- Insulates one side of a stator tooth and shapes the coil wound round it; two face each other on every tooth.
- Datum: motor axis for x (radial), middle of the stack for y, middle of the tooth for z.
- Tooth: 5.6 mm wide, 45 mm long, free from x = 20.8 (back of the tip) to x = 33.8 (ring's inner face). A peg of 1.5 mm diameter stands 0.25 mm out of its rear end, at x = 26 and z = 0.
- Neighbouring teeth stand 30° away, with their own coils. A 0.25 mm film stands in the middle of each slot.
- Coil: 50 turns of 0.8 mm wire, wound under tension by machine. Its two ends pass outward and are wrapped on two pins, one held by each side's part.
- Pins: 1 mm diameter, at x = 35.1 and z = 3.75, rear end only, from y = 23.6 to 31.6. A circuit board lies on y = 29.
- 200 V winding, up to 130 °C, soldered pins, later potted.
- 1.2 million a year; one mould should serve both sides.

Thin walls, solder heat and 130 °C point to PPS with 40% glass, injection moulded. The part is half a bobbin that goes on from the side, since the tooth's tip blocks the way from the bore.

The wall along the tooth is 0.8 mm, because every tenth here costs copper. Over the stack's ends, where the wire bends, the core stands 1.4 mm out, with 0.3 mm of play at each end and a 0.8 mm corner radius. The peg takes 0.25 mm of the rear play, which leaves 0.35 mm in all for stack length. Two cheeks of 0.85 mm hold the turns. They reach 6.5 mm past the stack, where the board rests, and stop 0.2 mm short of the slot's middle, which leaves 0.07 mm to the film. Cheeks that fill the 13.0 mm between tip and ring have no play, and a half moulded slightly large won't go on. So each cheek's face stands 0.05 mm off the steel, for 12.9 ± 0.05 mm over both, which leaves at least 0.05 mm of play in all and takes no room from the coil.

A pin boss stands behind the outer cheek at both ends, though only the rear one is used. That lets the same half be turned round for the other flank. The pin's hole is 0.99 mm, a light press. A notch in the outer cheek passes the coil's ends.

CAD program (build123d, mm):

```python
"""Insulator. Half a bobbin, which goes on the tooth from the side. X is radial, Y along the stack, Z away from the tooth's middle."""

import functools
from math import radians, tan
from build123d import *

FRAME = 80
STACK_L = 45
TEETH = 12
TOOTH_W = 5.6
TIP_X = 20.8
BACK_X = 33.8
INSULATOR_WALL, CHEEK_T, INSULATOR_DRAFT = 0.8, 0.85, 0.5
CHEEK_PLAY = 0.05  # from each cheek to the steel: 12.9 +/- 0.05 over both, in 13.0
INSULATOR_CAP, INSULATOR_H, INSULATOR_PLAY = 1.4, 6.5, 0.3  # past each end of the stack
INSULATOR_SPLIT, LEAD_WAY_W = 0.1, 1
PIN_D = 1
PIN_IN = 2.9
PIN_X = 35.1
PIN_Y = 3.75
PIN_BOSS_W, PIN_BOSS_H = 2.8, 4
COIL_GAP = 0.2
COIL_CORNER = 0.8
BASE = (Align.CENTER, Align.CENTER, Align.MIN)


def slope(length, angle):
    return length * tan(radians(angle))


WEDGE = 180 / TEETH
COIL_FROM, COIL_TO = TIP_X + CHEEK_PLAY + CHEEK_T, BACK_X - CHEEK_PLAY - CHEEK_T
COIL_INSIDE = TOOTH_W + 2 * INSULATOR_WALL
CHEEKS = [(x + CHEEK_T / 2, 2 * (slope(x, WEDGE) - COIL_GAP)) for x in (TIP_X + CHEEK_PLAY, COIL_TO)]
CORE_END, PIN_BOSS_END = STACK_L / 2 + INSULATOR_CAP, STACK_L / 2 + PIN_BOSS_H


@functools.cache
def pin_bosses():
    """Behind the outer cheek, one at each end, so that one half serves both sides of the tooth."""
    with BuildPart() as bosses:
        for side in (-1, 1):
            with Locations((PIN_X + PIN_BOSS_W / 2, side * (STACK_L + INSULATOR_PLAY + PIN_BOSS_H) / 2, PIN_Y)):
                Box(PIN_BOSS_W + CHEEK_T / 2, PIN_BOSS_H - INSULATOR_PLAY, PIN_BOSS_W, align=(Align.MAX, Align.CENTER, Align.CENTER))
    return bosses.part


def pin_hole(side, past=0):
    """For a terminal pin, 0.01 tight; the pin's knurl holds it until it is soldered and potted."""
    with BuildPart() as hole:
        with Locations(Plane((PIN_X, side * (PIN_BOSS_END - PIN_IN), PIN_Y), z_dir=(0, side, 0))):
            Cylinder((PIN_D - 0.01) / 2, PIN_IN + past, align=BASE)
    return hole.part


flank = TOOTH_W / 2
with BuildPart() as insulator:
    for x, width in CHEEKS:
        with BuildSketch(Plane.XY.offset(flank)) as cheek:
            with Locations((x, 0)):
                Rectangle(CHEEK_T, STACK_L + 2 * INSULATOR_H)
        extrude(amount=width / 2 - flank, taper=INSULATOR_DRAFT)
        extrude(Pos(0, 0, flank) * cheek.sketch_local, INSULATOR_SPLIT - flank, taper=INSULATOR_DRAFT)
    with BuildSketch(Plane.YZ.offset(COIL_FROM - CHEEK_T / 2)) as core:
        with Locations((0, INSULATOR_SPLIT)):
            Rectangle(STACK_L + 2 * INSULATOR_CAP, COIL_INSIDE / 2 - INSULATOR_SPLIT, align=(Align.CENTER, Align.MIN))
        fillet(core.vertices().group_by(Axis.Y)[-1], COIL_CORNER)
    extrude(amount=COIL_TO - COIL_FROM + CHEEK_T)
    Box(2 * FRAME, STACK_L + 2 * INSULATOR_PLAY, TOOTH_W, mode=Mode.SUBTRACT)
    add(pin_bosses())
    for side in (-1, 1):
        add(pin_hole(side), mode=Mode.SUBTRACT)
        with Locations((COIL_TO + CHEEK_T / 2, side * (CORE_END + INSULATOR_H / 2))):  # the coil's ends pass the outer cheek here
            Box(2 * CHEEK_T, INSULATOR_H, LEAD_WAY_W, mode=Mode.SUBTRACT)

result = insulator.part
```
